- Closes a clamp round a boom of an unmanned aircraft. The same piece is used under the wings and at the tail.
- Datum: boom axis. The boom is a tube 80 mm across.
- The opposite half of the clamp is 20 mm wide along the boom. Its joint face stops 1 mm short of the boom's centre plane.
- Two M6 cap screws pass through this piece into the other half, 54 mm either side of the axis.
- Load: about 4 kN pulling the boom away from the other half, when the boom's front rotors lift at full power, its rear rotors at hover power and its tail hangs far behind.
- Weather, and repeated removal for transport.
- Annual need: 160.

Both places see the same boom and the same screw spacing, so one cap can serve all eight. It is half a ring, 7 mm thick and 20 mm wide, with an ear at each side.

Each screw takes 2,000 N. The weak section is just above the ear, where the middle of the ring lies 15 mm inside the screw. The moment there is 2,000 × 15 = 30,000 N mm. With a section modulus of 163 mm³ that is 184 MPa, and 6061-T6 yields at 276. Higher up the ring bears on the boom and bends less. The boom's thin wall may give under it, so a load test must prove the clamp.

The joint face stops 1 mm short of the centre plane. With the same on the other half, a 2 mm slit stays open and the screws' force goes into the boom. Tightening therefore bends the ring too, which yields at 276 × 163 / 15 = 3,000 N a screw. The usual tightness of an M6 screw, about 9,000 N, would ruin it. Tighten the screws to 2.5 N m only, with thread lock: at a torque factor of 0.2 that is 2,080 N each, just above the load's share, and 191 MPa. The load adds somewhat to this, so the load test must be made at that torque. The ears are 17 mm deep, with 6.6 mm holes.

It is milled from plate with 4.5 mm radii in the inside corners, where the cutter turns, and anodised.

The model, in CadQuery:

```python
"""Boom cap."""

import math
import cadquery as cq

CUTTER_R = 4.5  # inside corners of milled fittings
BOOM_D = 80
CLAMP_T = 20
CLAMP_SCREW_X = 54
CLAMP_EAR = 18
CLAMP_SLIT = 1

bore = BOOM_D
screw_x = CLAMP_SCREW_X
thickness = CLAMP_T

outer_r = bore / 2 + 7
corner_x = math.sqrt(outer_r ** 2 - CLAMP_EAR ** 2)  # where the ears meet the ring

ears = cq.Workplane("XY").box(2 * (screw_x + 9), 2 * CLAMP_EAR, thickness).edges("|Z").fillet(3)

half = (
    cq.Workplane("XY")
    .circle(outer_r)
    .extrude(thickness / 2, both=True)
    .union(ears)
    .cut(cq.Workplane("XY").box(400, 100, 2 * thickness).translate((0, CLAMP_SLIT - 50, 0)))
    .cut(cq.Workplane("XY").circle(bore / 2).extrude(thickness, both=True))
)

half = (
    half.edges("|Z")
    .edges(cq.selectors.BoxSelector(
        (-corner_x - 1, CLAMP_EAR - 1, -1),
        (corner_x + 1, CLAMP_EAR + 1, 1),
    ))
    .fillet(CUTTER_R)
)

screw_holes = (
    cq.Workplane("XZ", origin=(0, CLAMP_SLIT - 4, 0))
    .pushPoints([(-screw_x, 0), (screw_x, 0)])
    .circle(6.6 / 2)
    .extrude(-(CLAMP_EAR + 6))
)

result = half.cut(screw_holes)
```
